- Four arm roots of a quadcopter frame meet round a hard cross-shaped key that is only half their height. This part fills the space above the key, so that nothing rattles at motor speed.
- Datum: frame centre, on the floor under the key.
- Key: 24 mm along x, 34 mm along y, limbs 8 mm wide, top at 2.5 mm. Two nut flanges, 5.5 mm across and 0.6 mm high, stand on it at (0, ±11), each with a screw tip 0.4 mm higher.
- Arm roots: upright faces 4.05 mm either side of both centre lines.
- Ceiling: a clamped plate at 5 mm.
- It goes on from above before the arms and must stay put while they slide in from the sides.
- No outside load beyond the squeeze of its neighbours. Quantity: 2,000 a year.

To stop rattle the part must be squeezed in every direction, so it has to be soft: TPU, injection moulded, parting at the face that lies on the key.

It repeats the key's cross, but its limbs are 8.5 mm wide where the arm roots leave 8.1 mm, so each flank is pressed in by 0.2 mm. The body fills the height from 2.5 to 5 mm. A bead round each nut, 7.8 mm across, stands 0.4 mm higher and is flattened by the plate above. Squeezing two small beads takes far less force than squeezing the whole top face.

A lip 1.6 mm thick hangs over each long end of the key and holds the part in place until the arms arrive; a 0.6 mm lead-in helps it on. Holes of 5.7 mm clear the nut flanges and the screw tips.

CAD program (FreeCAD, mm):

```python
"""Limit sleeve. A soft cap that is wedged between the arm roots above the key, with a lip over each long end and a bead round each nut."""

import math
import FreeCAD as App
import Part
from FreeCAD import Vector

ARM_T = 5
LIMIT_T = 2.5


def flip_x(corners):
    return [(-x, y, *rest) for x, y, *rest in corners]


def flip_y(corners):
    return [(x, -y, *rest) for x, y, *rest in corners]


def whole(half):
    """The right half of an outline and its mirror image."""
    return half + flip_x([c for c in reversed(half) if c[0]])


NUT_FLANGE_D = 5.5
KEY_HALF, KEY_X, KEY_Y, KEY_R, KEY_PLAY = 4, 12, 17, 2, 0.05
KEY_SCREWS = [(0, 11), (0, -11)]
SLEEVE_LIP, SLEEVE_LEAD, CENTRE_HOLE = 1.6, 0.6, 5
SLEEVE_GRIP, BEAD_D, BEAD_H = 0.2, 7.8, 0.4  # the arm roots squeeze the sleeve's flanks, and the centre plate its two beads
ROOT_EDGE = KEY_HALF + KEY_PLAY


def outline(corners):
    """A face through corners (x, y, radius)."""
    points, bends = [Vector(x, y, 0) for x, y, radius in corners], []
    for k, here in enumerate(points):
        radius = corners[k][2]
        back = (points[k - 1] - here).normalize()
        on = (points[(k + 1) % len(points)] - here).normalize()
        half = math.acos(back.dot(on)) / 2
        run, rise = radius / math.tan(half), radius / math.sin(half) - radius
        bends.append((here + back * run, here + (back + on).normalize() * rise, here + on * run))
    edges = []
    for before, bend in zip([bends[-1], *bends], bends):
        edges.append(Part.LineSegment(before[-1], bend[0]).toShape())
        edges.append(Part.Arc(*bend).toShape())
    return Part.Face(Part.Wire(edges))


def cross(reach_x, reach_y, half):
    quarter = [(reach_x, half, 1), (half, half, KEY_R), (half, reach_y, 1)]
    return whole(flip_y(quarter[::-1]) + quarter)


sleeve = outline(cross(KEY_X, KEY_Y + SLEEVE_LIP, ROOT_EDGE + SLEEVE_GRIP)).extrude(Vector(0, 0, ARM_T))

seat = whole([(KEY_Y + SLEEVE_LEAD, 0), (KEY_Y, SLEEVE_LEAD), (KEY_Y, LIMIT_T)])
seat_points = [Vector(-2 * KEY_X, y, z) for y, z in seat]
seat_face = Part.Face(Part.makePolygon(seat_points + seat_points[:1]))
sleeve = sleeve.cut(seat_face.extrude(Vector(4 * KEY_X, 0, 0)))

beads = [Part.makeCylinder(BEAD_D / 2, BEAD_H, Vector(x, y, ARM_T)) for x, y in KEY_SCREWS]
sleeve = sleeve.multiFuse(beads).removeSplitter()

hole_depth = ARM_T + BEAD_H + 2
for x, y in KEY_SCREWS:
    sleeve = sleeve.cut(Part.makeCylinder(NUT_FLANGE_D / 2 + 0.1, hole_depth, Vector(x, y, -1)))
sleeve = sleeve.cut(Part.makeCylinder(CENTRE_HOLE / 2, hole_depth, Vector(0, 0, -1)))

result = sleeve.removeSplitter()
Part.show(result)
```
